At each end of a cleaning robot's brushes hangs a thin stainless steel case, close above the solar glass. If it meets a high step between panels, something softer than steel must touch first and let the case ride up.

- The case's foot is 62 mm wide in the direction of travel and 33 mm deep. Its lower edges are open at the corners.
- Four M4 screws hold the case shut. The lower two, one in the front face and one in the rear face, sit 13 mm above its underside and 15 mm from its open rim. The new piece may share these two; they are 10 mm long, which leaves room for 3 mm under their heads.
- The case leans 12°, and its lowest edge is 16 mm over the glass. Steps of 10 mm must still pass below, so there is room for 5 mm.
- Push: up to 40 N, from either direction.
- Sun, water and grit.

It is a wear part; plan for 800 a year.

Polypropylene is much softer than glass, slides well and doesn't mind water. Plain polypropylene turns brittle in the sun and would crack on a step, so the sheet is a UV-stabilised grade. Plain sheet can look just the same, so the program's heading names the grade for whoever orders it. At this volume a mould isn't worth its price, so the shoe is a strip of 3 mm sheet, laser-cut and bent hot over a form into a U.

The U wraps the foot from front to back, because steps come from either direction. Its inside is 62 mm wide and its length is the case's full 33 mm. The inside corners have a 3 mm radius, which the case's open corners allow, and 0.3 mm of play is left underneath.

With its 3 mm floor the shoe's lowest point is 12.8 mm over the glass, so a 10 mm step passes. Its rounded outer corners, of 6 mm radius, help it climb a higher one.

The sides rise 21 mm, enough to reach the case's two lower screws through 4.5 mm holes. A worn shoe comes off with those two screws.

CAD program (build123d, mm):

```python
"""Case shoe, of UV-stabilised polypropylene sheet. Lies round the foot of the steel case, under the heads of its two lower screws.
x runs along the travel, y = 0 is the case's open rim, and z = 0 lies 137 above the case's underside."""

import math
from build123d import *

CLEAR = {3: 3.4, 4: 4.5, 5: 5.5, 6: 6.6, 8: 9}  # clearance holes
CASE_W = 62
CASE_D = 33
CASE_BOTTOM = -137
SHOE_T, SHOE_GAP, SHOE_TOP = 3, 0.3, -116  # a plastic shoe meets the glass first on a step
CASE_SCREW_WS = (-32, -124)
CASE_SCREW_OUT = 15


def aim(at, z, x=None):
    """A place at `at` whose z points along z."""
    return Plane(origin=at, z_dir=z, x_dir=x).location


def rounded(corners, radii):
    """A flat face through the corners, each rounded by its radius."""
    ends, edges = [], []
    for k, (p, r) in enumerate(zip(corners, radii)):
        a, b = (corners[k - 1] - p).normalized(), (corners[(k + 1) % len(corners)] - p).normalized()
        half = math.radians(a.get_angle(b)) / 2
        back = r / math.tan(half)
        ends.append((p + a * back, p + (a + b).normalized() * (r / math.sin(half) - r) if r else None, p + b * back))
    for k, (start, middle, end) in enumerate(ends):
        if middle:
            edges.append(Edge.make_three_point_arc(start, middle, end))
        if (ends[(k + 1) % len(ends)][0] - end).length > 1e-6:
            edges.append(Edge.make_line(end, ends[(k + 1) % len(ends)][0]))
    return Face(Wire(edges))


def fold(t, r, side, *walls, edge=0, seam=lambda point: False):
    """Sheet metal: a base wall and its flanges, each as corners (x, y, z) or (x, y, z, radius) on one skin.
    The thickness t lies toward `side` of the base; a flange's first edge lies on an edge of an earlier wall, and is bent to the inside radius r
    (one for all, or one for each flange). The walls' cut edges are broken by `edge`, but for the root of a weld: where `seam` holds on the corners' skin."""
    sharp = [[Vector(tuple(p)[:3]) for p in wall] for wall in walls]
    flat = [list(wall) for wall in sharp]
    sides, bends, moved = [Vector(side).normalized()], [], set()

    def inward(j, k):
        wall = sharp[j]
        turn = sum((p.cross(q) for p, q in zip(wall, wall[1:] + wall[:1])), Vector())
        return turn.cross(wall[(k + 1) % len(wall)] - wall[k]).normalized()

    def set_back(j, k, by):
        wall, n = flat[j], len(flat[j])
        for end, neighbour in ((k, k - 1), ((k + 1) % n, (k + 2) % n)) if (j, k) not in moved else ():
            way = sharp[j][neighbour] - sharp[j][end]
            wall[end] = wall[end] + way * (by / way.dot(inward(j, k)))
        moved.add((j, k))

    radii = r if isinstance(r, tuple) else (r,) * len(walls)
    for (j, (a, b, *_)), r in zip(list(enumerate(sharp))[1:], radii):
        i, k = next((i, k) for i in range(j) for k, (p, q) in enumerate(zip(sharp[i], sharp[i][1:] + sharp[i][:1]))
                    if all((c - p).length + (c - q).length - (p - q).length < 1e-6 for c in (a, b)))
        ahead, onward = -inward(i, k), inward(j, 0)
        angle, hollow = ahead.get_angle(onward), onward.dot(sides[i]) > 0
        sides.append(sides[i].rotate(Axis((0, 0, 0), ahead.cross(onward)), angle))
        for wall, line in ((i, k), (j, 0)):
            set_back(wall, line, (r + t * hollow) * math.tan(math.radians(angle) / 2))
        bends.append((i, k, j, ahead.cross(onward).normalized(), angle, r + t if hollow else -r))
    solids = [Solid.extrude(rounded(points, [(*p, 0)[3] for p in wall]), way * t) for points, wall, way in zip(flat, walls, sides)]
    knuckles, feet = [], []
    for i, k, j, axis, angle, centre in bends:
        p = flat[i][k]
        spans = [sorted((c - p).dot(axis) for c in pair) for pair in ((p, flat[i][(k + 1) % len(flat[i])]), flat[j][:2])]
        a, b = p + axis * max(s[0] for s in spans), p + axis * min(s[1] for s in spans)
        section, pivot = Face(Wire.make_polygon([a, b, b + sides[i] * t, a + sides[i] * t])), Axis(p + sides[i] * centre, axis)
        knuckles.append(Solid.revolve(section, angle, pivot))
        feet += [(i, section, inward(i, k)), (j, section.rotate(pivot, angle), inward(j, 0))]
    if edge:
        knuckles += [solids[j] & Solid.extrude(section, way * edge) for j, section, way in feet]  # a wall runs into its bend at full thickness
        for j, (wall, way) in enumerate(zip(solids, sides)):
            near, *_, far = wall.faces().sort_by(Axis((0, 0, 0), way))
            cut = [e for e in near.edges() if not seam(e.center())] + far.edges()
            solids[j] = wall.chamfer(edge, None, [e for e in cut if not any(i == j and all(section.distance_to(e @ u) < 1e-4 for u in (0, 1)) for i, section, _ in feet)])
    add(solids + knuckles)


def holes(d, points, along, depth):
    """Holes of diameter d from each point, depth deep along a direction."""
    with Locations(*[aim(p, along) for p in points]):
        Cylinder(d / 2, depth, align=UP, mode=Mode.SUBTRACT)


UP = (Align.CENTER, Align.CENTER, Align.MIN)
X = Vector(1, 0, 0)
Z = Vector(0, 0, 1)

w, low, y = CASE_W / 2, CASE_BOTTOM - SHOE_GAP, -CASE_D
with BuildPart() as shoe:
    fold(SHOE_T, SHOE_T, -Z,
         [(-w, y, low), (w, y, low), (w, 0, low), (-w, 0, low)],
         *[[(u, y, low), (u, 0, low), (u, 0, SHOE_TOP, 4), (u, y, SHOE_TOP, 4)] for u in (-w, w)])
    for k in (-1, 1):
        holes(CLEAR[4], [(k * w, -CASE_SCREW_OUT, CASE_SCREW_WS[1])], k * X, SHOE_T)

result = shoe.part
```
